- Housing under a toy quadcopter's belly that carries its camera and recorder board. Datum: ground under the centre, z up, nose −y, mm.
- Belly: flat at z 13, 1.4 x 5 screws from below at (±12.6, −4.8), lead hole at (−13.35, 2).
- Keep clear: skid pegs of 1.8 at (±12.9, −16) and (±12.9, 16.5); drain slots 1.5 x 3.2 at (±13.5, ±12), long along y.
- Board: 19.4 x 28.6 x 0.8, from y −10.5 to 18.1, screw holes at (±7, −7.6); parts up to 1.3 high on top, a card socket 1.7 deep below. A finger pushes the card's end at y 18.9.
- Camera: block 6 x 6 x 2.2 with a barrel of 5 x 1.5, looking forward and 30° down.
- Trim ring: conical, 7.4 across its back, 1.3 thick, flanks at 31° to its axis.
- Floods and must drain; falls on grass. 100,000 a year.

The plan follows what must stay clear: wide at the belly screws, stepped in fore and aft to pass the drains and skid pegs. Walls are 1.1 mm, in ABS for its toughness.

The board rests at z 9.8 on two screw posts in front and two ledges behind. The card socket then hangs 1.9 mm above the floor. A notch 14 mm wide takes away the floor's rear edge and the wall above it, so a finger reaches the card and no sill holds water. A slot of 8 x 3 mm drains the nose.

The camera sits in an 11 mm barrel, tilted 30° down, whose lowest point clears the ground by 2.9 mm. Moulding needs one slide for it, from the front. The ring's seat therefore flares at 31°, and the lens hole runs straight ahead, so the slide can leave horizontally.

The belly screws sit in deep wells, with their heads seated 1 mm below the belly.

CAD program (CadQuery, mm):

```python
"""Camera cover."""

import math
import cadquery as cq

WALL = 1.0
DRAFT = 1.0
RIB = 0.95
PILOT = 1.1
CLEAR = 1.7
BOSS_D = 3.2
WELL_D = 3.1
GLUE = 0.05
BELLY_Z = 13
COVER_Z, COVER_REAR, COVER_WALL = 5.1, 19.4, 1.1
COVER_PLAN = ((9.8, -12.4), (15.2, -7.6), (15.2, 5), (11.2, 9), (11.2, COVER_REAR))  # left half
COVER_SCREWS = ((12.6, -4.8), (-12.6, -4.8))
NOTCH_W, NOTCH_Y = 14, 13.5  # lets a finger at the card, and the water out: it leaves the floor no sill
NOSE_DRAIN_Y, NOSE_DRAIN = -10, (8, 3)
NOSE_W, NOSE_FRONT, BARREL_D = 13.6, -19.9, 11
EYE, EYE_TILT = (0, -19.3, 7.7), 30
BEZEL_BACK = 7.4
BEZEL_SLOPE = math.tan(math.radians(EYE_TILT + 1))
BEZEL_SEAT = 1.4
OPTIC_D = 5
MODULE_SEAT = BEZEL_SEAT + 0.9
CAM_BOARD_Z = 9.8
CAM_POSTS = ((7, -7.6), (-7, -7.6))
CAM_LEDGE_Y = 12
EYE_PLANE = cq.Plane(EYE, (1, 0, 0), (0, -math.cos(math.radians(EYE_TILT)), -math.sin(math.radians(EYE_TILT))))


def post(d, z0, z1, at=(0, 0), draft=DRAFT):
    """A round boss or pin, d across at its free end z1, which grows toward its root z0."""
    low, high = sorted((z0, z1))
    radius = {z1: d / 2, z0: d / 2 + (high - low) * math.tan(math.radians(draft))}
    return cq.Solid.makeCone(radius[low], radius[high], high - low, cq.Vector(*at, low))


def eye_cone(r0, r1, height, offset):
    """A cone along the eye's axis, from this offset off the eye plane."""
    return cq.Solid.makeCone(r0, r1, height, EYE_PLANE.toWorldCoords((0, 0, offset)), EYE_PLANE.zDir)


def rib(x0, x1, y0, y1, root, top):
    """A rib of these sizes at its top, with 0.6 degrees of draft."""
    grow = (top - root) * math.tan(math.radians(0.6))
    return (
        cq.Workplane("XY", origin=((x0 + x1) / 2, (y0 + y1) / 2, root))
        .rect(x1 - x0 + 2 * grow, y1 - y0 + 2 * grow)
        .extrude(top - root, taper=0.6)
    )


def cover_body(inset=0.0, top=BELLY_Z):
    """The camera cover's tub and nose, inset from its skin."""
    z = COVER_Z + inset
    half = [(NOSE_W / 2, NOSE_FRONT), (NOSE_W / 2, COVER_PLAN[0][1]), *COVER_PLAN]
    points = [*half, *((-x, y) for x, y in reversed(half))]
    plan = cq.Wire.makePolygon([cq.Vector(x, y, z) for x, y in points], close=True)
    plan = plan.fillet2D(1.5, plan.Vertices())
    if inset:
        plan = plan.offset2D(-inset)[0]
    tub = (
        cq.Workplane("XY", origin=(0, 0, z))
        .add(plan)
        .toPending()
        .extrude(top - z, taper=-DRAFT)
        .faces("<Z")
        .edges()
        .fillet(1.35 - inset)
    )
    front = (
        cq.Workplane(EYE_PLANE)
        .workplane(offset=-0.6 - (MODULE_SEAT - 0.6) * inset / COVER_WALL)
        .rect(100, 100)
        .extrude(50)
    )
    return tub.cut(front)


def finger_notch():
    height = BELLY_Z - COVER_Z + 1
    y0, y1 = NOTCH_Y - 0.5, COVER_REAR + 2.5
    return (
        cq.Workplane("XY", origin=(0, (y0 + y1) / 2, COVER_Z - 1))
        .rect(NOTCH_W + 1, y1 - y0)
        .extrude(height, taper=math.degrees(math.atan(0.5 / height)))
    )


def make_camera_cover():
    root = COVER_Z + WALL / 2
    above = cq.Workplane("XY", origin=(0, 0, BELLY_Z)).rect(100, 100).extrude(20)
    optic_at = EYE_PLANE.toWorldCoords((0, 0, -(BEZEL_SEAT + MODULE_SEAT) / 2))
    cover = (
        cover_body()
        .union(cq.Workplane(obj=eye_cone(BARREL_D / 2 + 0.25, BARREL_D / 2, 7, -7)))
        .cut(above)
        .cut(cover_body(COVER_WALL, BELLY_Z + 1))
        # a countersink this wide lets the slide leave straight ahead
        .cut(eye_cone(BEZEL_BACK / 2 + GLUE, BEZEL_BACK / 2 + GLUE + 2 * BEZEL_SLOPE, 2, -BEZEL_SEAT))
        .cut(cq.Solid.makeCone(OPTIC_D / 2 + 0.05, OPTIC_D / 2 + 0.15, 5, optic_at + cq.Vector(0, 2.5, 0), cq.Vector(0, -1, 0)))
    )

    # Screw wells, board posts, finger notch and drain
    wells = [post(WELL_D + 2 * RIB, COVER_Z, BELLY_Z, at) for at in COVER_SCREWS]
    ledges = [rib(*sorted((x * 8.6, x * 10.7)), CAM_LEDGE_Y, CAM_LEDGE_Y + COVER_WALL, COVER_Z, CAM_BOARD_Z) for x in (-1, 1)]
    inside = cover_body(WALL / 2)
    for part in wells + ledges:
        cover = cover.union(inside.intersect(part))
    for at in CAM_POSTS:
        cover = cover.union(cq.Workplane(obj=post(BOSS_D, root, CAM_BOARD_Z, at)))
    for at in COVER_SCREWS:
        cover = cover.cut(post(WELL_D, COVER_Z - 0.5, BELLY_Z - WALL, at, 0.6))
        cover = cover.cut(post(CLEAR, BELLY_Z + 0.5, BELLY_Z - 2, at))
    for at in CAM_POSTS:
        cover = cover.cut(post(PILOT, CAM_BOARD_Z + 0.5, COVER_Z - 0.5, at, 0.3))
    drain = (
        cq.Workplane("XY", origin=(0, NOSE_DRAIN_Y, COVER_Z - 0.5))
        .slot2D(*NOSE_DRAIN)
        .extrude(COVER_WALL + 1)
    )
    return cover.cut(finger_notch()).cut(drain)


result = make_camera_cover()
```
